A robot vacuum's dust bin slides in from the rear, under a fixed deck. Two of these catches hold it home and press it down on its rails. The datum is the deck's top face, above the centre of the groove in the bin's lid; forward is positive.

- Groove: 45-degree flanks, 1.2 mm deep, 5.7 mm wide at its mouth and 18 mm long across the robot, in a lid face 5 mm below the deck's top.
- Deck opening: from −7 to +15 mm, 18 mm wide.
- Fixing: two 2.9 mm screws into the deck, at +27 and +39 mm.
- A cover lies 5 mm above the deck.
- The bin pushes in by hand and comes out at a pull of 15 to 40 N for both catches together.
- Several cycles a day for years, in dust.
- 8,000 a year.

One strip can be both spring and hook. It lies flat on the deck under two screws, then dips through the opening in a rounded V with 45-degree flanks. The nose reaches 6.1 mm down, 1.1 mm into the groove. Its free end turns up again, so the lid lifts it from either direction.

The strip is 16 mm wide and 0.6 mm thick. From the nearer screw to the nose is 27 mm, so the rate is 3 × 193,000 × 0.288 / 27³ = 8.5 N/mm. The press tool bends the nose 1 mm deeper than it sits, which gives about 8 N of hold-down. Release lifts it 2.1 mm in all and stresses it to about 500 MPa over its full width, and to about 630 MPa across the nearer screw's hole, which leaves 12.7 mm of it. Both are within reach of hard 301. I expect a pull of 20 to 30 N for the pair, to be tested.

Stamping cuts outline and holes and makes the bends. The 3.6 mm inside radius is six times the thickness, gentle enough for hard strip.

CAD program (FreeCAD, mm):

```python
"""Bin catch, drawn as it sits in the groove, without the 1 mm that the tool adds.

+x is forward and z = 0 is the deck's top; the groove's centre, the brief's datum, lies at x = -95.
"""

import math
import FreeCAD as App
import Part
from FreeCAD import Vector

CLEAR = 3.3
Z_SEAM = 162
Z_DECK = 167
BIN_CATCH_X = (-68, -56)
BIN_CATCH_NOSE = -95
BIN_CATCH_BITE = 1.1
LEAF_WIDTH, LEAF_THICK, LEAF_BEND = 16, 0.6, 3.6


def outline(*corners):
    """A closed face in x and z through corners (x, z, radius), sharp where the radius is 0."""
    points, runs = [Vector(x, 0, z) for x, z, radius in corners], []
    for k, (corner, here) in enumerate(zip(corners, points)):
        radius = corner[2]
        if not radius:
            runs.append([here])
            continue
        back = (points[k - 1] - here).normalize()
        on = (points[(k + 1) % len(points)] - here).normalize()
        half = back.getAngle(on) / 2
        leg, crown = radius / math.tan(half), radius / math.sin(half) - radius
        runs.append([here + back * leg, here + (back + on).normalize() * crown, here + on * leg])
    edges = []
    for run, following in zip(runs, runs[1:] + runs[:1]):
        if len(run) == 3:
            edges.append(Part.Arc(*run).toShape())
        if (run[-1] - following[0]).Length > 1e-6:
            edges.append(Part.LineSegment(run[-1], following[0]).toShape())
    return Part.Face(Part.Wire(edges))


LEAF_NOSE_R = LEAF_BEND + LEAF_THICK
LEAF_DIP = Z_DECK - Z_SEAM + BIN_CATCH_BITE + (LEAF_NOSE_R - LEAF_THICK / 2) * math.sqrt(2) - LEAF_NOSE_R
LEAF_PATH = [
    (BIN_CATCH_X[1] + 5, LEAF_THICK / 2),
    (BIN_CATCH_NOSE + LEAF_DIP + LEAF_THICK / 2, LEAF_THICK / 2),
    (BIN_CATCH_NOSE, -LEAF_DIP),
    (BIN_CATCH_NOSE - 5.5, 5.5 - LEAF_DIP),
]


def strip_section(path, thickness, radius):
    """Sheet along a centre line, with that radius inside each bend."""
    points, sides = [Vector(u, v, 0) for u, v in path], []
    ways = [(b - a).normalize() for a, b in zip(points, points[1:])]
    for hand in (1, -1):
        corners = []
        for k, point in enumerate(points):
            before, after = ways[max(k - 1, 0)], ways[min(k, len(ways) - 1)]
            middle = (before + after).normalize()
            corner = point + Vector(-middle.y, middle.x, 0) * (hand * thickness / 2 / middle.dot(after))
            bend = before.cross(after).z * hand
            corners.append((corner.x, corner.y, 0 if abs(bend) < 1e-9 else radius if bend > 0 else radius + thickness))
        sides.append(corners)
    return outline(*sides[0], *sides[1][::-1])


section = strip_section(LEAF_PATH, LEAF_THICK, LEAF_BEND)
section.translate(Vector(0, -LEAF_WIDTH / 2, 0))
catch = section.extrude(Vector(0, LEAF_WIDTH, 0))
holes = [Part.makeCylinder(CLEAR / 2, LEAF_THICK + 2, Vector(x, 0, -1)) for x in BIN_CATCH_X]
catch = catch.cut(holes)

result = catch
Part.show(result)
```
